Background: one inner plate on each side of a tracked robot holds the running gear to the hull. Datum: midway between the end-wheel axes, x toward the drive wheel, y up, mm.

- Drive bearing housing, outer face: 20.97 spigot, 3 long, at (102.5, 0); three M3 on a 14.5 radius at 180 and ±60 degrees.
- Idler axle at (-102.5, 0), sliding 4 either way in x: 12 neck with flats 8.1 apart; its 16 flange slides on the outer face.
- Tension block, inner face: four M3 at ±9.5, ±8.5 from the idler axis, screwed from outside.
- Three posts at (±41, -5), (9, 29) and two road axles at (±21, -30.4): 7.98 spigots, 1.7 long, M4 threads.
- End walls: M3 at x = ±121.5, y = -25.5 and 10.5, with 0.4 of adjustment.
- A payload plate passes 2 from the inner face above y = 24.5.
- Track: inner radius 48.4 round the end axes.
- Load 123 N. 600 a year.

The plate must place one bearing, one sliding axle and five spigots relative to each other. I laser-cut the blank from 5 mm aluminium 6061-T6, then mill bore, seats and holes in one set-up, turn it over for the countersinks, and anodise it blue.

Its ends have a 45 mm radius, 3.4 mm inside the track with the idler at mid-travel, where the 720 mm track is taut (2 × 205 + 31 × 10). With the idler slid its full 4 mm toward the drive wheel to fit the track, the plate's end stands 0.6 mm past the idler's rim, but the track then has 2 × 4 = 8 mm of slack and passes loosely round it. The lower edge is cut straight at y = -39, clear of the lower run.

The thickness follows from sunk screws on both faces. The idler's flange slides over the tension-block screws, so their heads lie in counterbores 6.5 mm wide and 3.4 deep, with 1.6 mm left beneath. The payload plate passes close to the inner face, so the top post's M4 screw is countersunk there, and the other four match it.

Spigot seats are 8 mm wide and 2 mm deep. The idler's slot is 8.3 mm wide and holds the neck by its flats. End-wall holes are 3.8 mm, which gives an M3 screw its 0.4 mm of adjustment.

The part in CadQuery (millimetres):

```python
"""Side plate."""

import math
import cadquery as cq

PITCH = 10
TRACK_TEETH = 72
WHEEL_TEETH = 31
WHEELBASE = (TRACK_TEETH - WHEEL_TEETH) * PITCH / 2
WHEEL_R = 48.4
TRACK_R = 53.5
ROAD_Y = 21
ROAD_DROP = 1
ROAD_D = 38
ROAD_BELOW = WHEEL_R + ROAD_DROP - ROAD_D / 2
ROAD_AT = [(s * ROAD_Y, -ROAD_BELOW) for s in (1, -1)]
AXLE_Y, AXLE_Z = WHEELBASE / 2, TRACK_R + ROAD_DROP
SMALL_EDGE = 0.3
SHEET = 2.5
HULL_Z = 13
TAB_SCREWS = [(121.5, 29), (121.5, 65)]  # distance from mid-length, height above the ground
FLOOR_UNDER = HULL_Z + SHEET
M3_CLEAR, M4_CLEAR, M4_SINK = 3.4, 4.5, 9
COUNTERBORE_D, COUNTERBORE_DEPTH = 6.5, 3.4  # DIN 974 for M3: the idler axle's flange slides over the sunk heads of the block screws
TAB_HOLE = 3.8  # lets a side plate find its place 0.4 either way, by the drive shaft in its coupling
SIDE_T = 5
PLATE_R = 45
PLATE_BELOW, PLATE_CORNER = AXLE_Z - FLOOR_UNDER, 10  # the plates end level with the underside of the hull's floor sheet, 9.4 to 10.4 above the lower run
POSTS = [(41, -5), (-41, -5), (9, 29)]
TIE_HOLES = [*POSTS, *ROAD_AT]
PIN_HOLE = 8
PIN_SEAT = 2
TAKE_UP = 4  # travel of an idler axle each way
BLOCK_SCREWS = [(u * 9.5, v * 8.5) for u in (1, -1) for v in (1, -1)]
AXLE_SLOT = 8.3
SPIGOT_D = 21
HOUSING_SCREWS = [(14.5 * math.cos(math.radians(a)), 14.5 * math.sin(math.radians(a))) for a in (180, 60, -60)]
NECK_D = 12

DRIVE_HOLES = [(AXLE_Y + x, y) for x, y in HOUSING_SCREWS]
BLOCK_HOLES = [(x - AXLE_Y, y) for x, y in BLOCK_SCREWS]
TAB_HOLES = [(s * y, z - AXLE_Z) for s in (1, -1) for y, z in TAB_SCREWS]
SIDE_SLOT = (2 * TAKE_UP + NECK_D - 3 + AXLE_SLOT, AXLE_SLOT)  # overall length, width

below = (
    cq.Workplane("XY")
    .box(2 * WHEELBASE, PLATE_R, SIDE_T, centered=(True, False, False))
    .translate((0, -PLATE_BELOW - PLATE_R, 0))
)
blank = (
    cq.Workplane("XY")
    .slot2D(WHEELBASE + 2 * PLATE_R, 2 * PLATE_R)
    .extrude(SIDE_T)
    .cut(below)
    .edges("|Z").edges("<Y").fillet(PLATE_CORNER)
)

plate = (
    blank
    .faces(">Z").workplane(origin=(0, 0, 0))
    .pushPoints([(-AXLE_Y, 0)]).slot2D(*SIDE_SLOT).cutThruAll()
    .pushPoints([(AXLE_Y, 0)]).hole(SPIGOT_D)
    .pushPoints(DRIVE_HOLES).hole(M3_CLEAR)
    .pushPoints(TAB_HOLES).hole(TAB_HOLE)
    .pushPoints(BLOCK_HOLES).cboreHole(M3_CLEAR, COUNTERBORE_D, COUNTERBORE_DEPTH)
    .pushPoints(TIE_HOLES).circle(PIN_HOLE / 2).cutBlind(-PIN_SEAT)
)

# seen from below, y runs the other way
plate = (
    plate
    .faces("<Z").workplane(origin=(0, 0, 0))
    .pushPoints([(x, -y) for x, y in TIE_HOLES])
    .cskHole(M4_CLEAR, M4_SINK, 90)
)

result = (
    plate
    .faces(">Z").edges("%CIRCLE")
    .filter(lambda e: any(abs(2 * e.radius() - d) < 1e-3 for d in (PIN_HOLE, SPIGOT_D)))
    .chamfer(SMALL_EDGE)
)
```
